A small motor with a right-angle gearhead drives a belt from inside a robot's forearm and must move 1.5 mm each way to tension it, then be clamped. The gearhead has a 35 mm pilot, 5.5 mm high, and four M4 threads on a 50 mm circle at 45°. Taking its output axis and the pocket's floor as zero, the pocket runs from x = −57 to 34.7 and is 43.6 mm wide; clamp screws come up through slots in the floor at (28.5, 0) and (−33, ±10), slots also pass the pilot and the M4 heads, and an M5 tension screw lies along x at 18 mm height, pulling from a lug beyond x = −57. The belt pulls with 460 N in all; 1,500 a year.

Between gearhead and floor goes a flat plate with one upright tab: laser-cut, bent once, tapped, tumbled and blackened.

The plate is 4 mm thick, so the 5.5 mm pilot passes through its 35.1 mm hole and centres the gearhead. At 43 mm wide and from −54 to 33 mm long, it slides with 0.3 mm at each side and has its 1.5 mm of travel both ways. Four holes take the M4 screws from below. Three M5 threads take the clamp screws, so no nuts are needed inside. At 5 kN each and friction of 0.15 they hold 2.2 kN against the belt's 460 N.

The tension screw pulls on the tab 16 mm above the middle of the plate. On a section 20 by 4 mm that is 460 × 16 / 53 = 138 MPa, which would be close to yield in soft sheet; S355 has room. It is bent on an 8 mm inner radius.

The part in CadQuery (millimetres):

```python
"""J6 slide."""

import math
import cadquery as cq

WIDE_BEND = 2  # the stronger sheet is bent on two thicknesses
K_FACTOR = 0.43

GEARHEAD_PILOT = 35
GEARHEAD_BOLT_CIRCLE = 50
J6_MOTOR_FACE = -93
SLIDE_THICK = 4
SLIDE_HALF = 21.5
SLIDE_TAIL, SLIDE_NOSE = -54, 33
SLIDE_SHOULDER = -40
SLIDE_FLOOR = J6_MOTOR_FACE - SLIDE_THICK
SLIDE_SCREWS = [(28.5, 0), (-33, -10), (-33, 10)]
TENSION_LEVEL = -79
FLANGE_HALF = 10

inner = WIDE_BEND * SLIDE_THICK
outer = inner + SLIDE_THICK
allowance = math.radians(90) * SLIDE_THICK * (WIDE_BEND + K_FACTOR)
flange_top = outer + 23 - allowance / 2  # the flat reaches 23 beyond the bend line
bend_x = SLIDE_TAIL + outer
slant = math.sqrt(0.5)

# the plate with the gearhead's pilot and screw holes
plate = (
    cq.Workplane("XY")
    .center((SLIDE_SHOULDER + SLIDE_NOSE) / 2, 0)
    .rect(SLIDE_NOSE - SLIDE_SHOULDER, 2 * SLIDE_HALF)
    .extrude(SLIDE_THICK)
    .edges("|Z and <X").fillet(6)
    .edges("|Z and >X").fillet(8)
    .faces(">Z").workplane(origin=(0, 0, 0))
    .hole(GEARHEAD_PILOT + 0.1)
    .polarArray(GEARHEAD_BOLT_CIRCLE / 2, 45, 360, 4).hole(4.3)
    .pushPoints(SLIDE_SCREWS).hole(5)
)

# the bend and its flange with the tension screw's hole
flange = (
    cq.Workplane("XZ")
    .moveTo(SLIDE_SHOULDER, 0)
    .lineTo(bend_x, 0)
    .threePointArc((bend_x - outer * slant, outer - outer * slant), (SLIDE_TAIL, outer))
    .lineTo(SLIDE_TAIL, flange_top)
    .lineTo(SLIDE_TAIL + SLIDE_THICK, flange_top)
    .lineTo(SLIDE_TAIL + SLIDE_THICK, outer)
    .threePointArc((bend_x - inner * slant, outer - inner * slant), (bend_x, SLIDE_THICK))
    .lineTo(SLIDE_SHOULDER, SLIDE_THICK)
    .close()
    .extrude(FLANGE_HALF, both=True)
    .edges("|X and >Z").fillet(2)
    .faces("<X").workplane(origin=(SLIDE_TAIL, 0, TENSION_LEVEL - SLIDE_FLOOR))
    .hole(5)
)

result = plate.union(flange)
```
